To hold a patient's shoe on the footplate of a walking trainer, a strap 230 mm long and 30 mm wide comes over the instep from one side of the heel cup and closes by hook and loop on this part, which comes from the other side. Over a shoe, the way between the two fixings is 220 to 260 mm; the strap reaches 214 mm of it. Here the fixing is an M5 screw through a toothed eyelet with an 8 mm neck and a 22 mm flange, which clamps the part to 4 mm. The pull is about 100 N, and sweat and washing are daily. 240 a year.

The part must be long enough to give the strap something to grip on the largest shoe. At 130 mm it reaches 114 mm from its screw, so the overlap is 214 + 114 − 260 = 68 mm at worst and 108 mm on a small foot.

It is padded cloth, 5 mm thick, which lies softly over the instep and lets the eyelet's teeth bite when it is squeezed by 1 mm. Its outer face is loop pile, for the hooks on the strap's underside; plain cloth would not hold them. It matches the strap's 30 mm width, which leaves 4 mm of cloth on each side of the flange. The hole is 7.7 mm, a little under the eyelet's neck, and sits 16 mm from the end, so 5 mm of cloth shows beyond the flange. The 12 mm corners have no points to lift or fray. One stroke of a steel-rule die cuts it.

The model, in CadQuery:

```python
"""Foot tab. The foot strap closes on it by hook and loop"""

import cadquery as cq

CLOTH_T = 5
STRAP_ROOT = 16
EYELET_HOLE = 7.7

length = 130
width = 30

result = (
    cq.Workplane("XY")
    .box(length, width, CLOTH_T, centered=(False, True, False))
    .edges("|Z")
    .fillet(12)
    .faces(">Z")
    .workplane(origin=(STRAP_ROOT, 0, CLOTH_T))
    .hole(EYELET_HOLE)
)
```
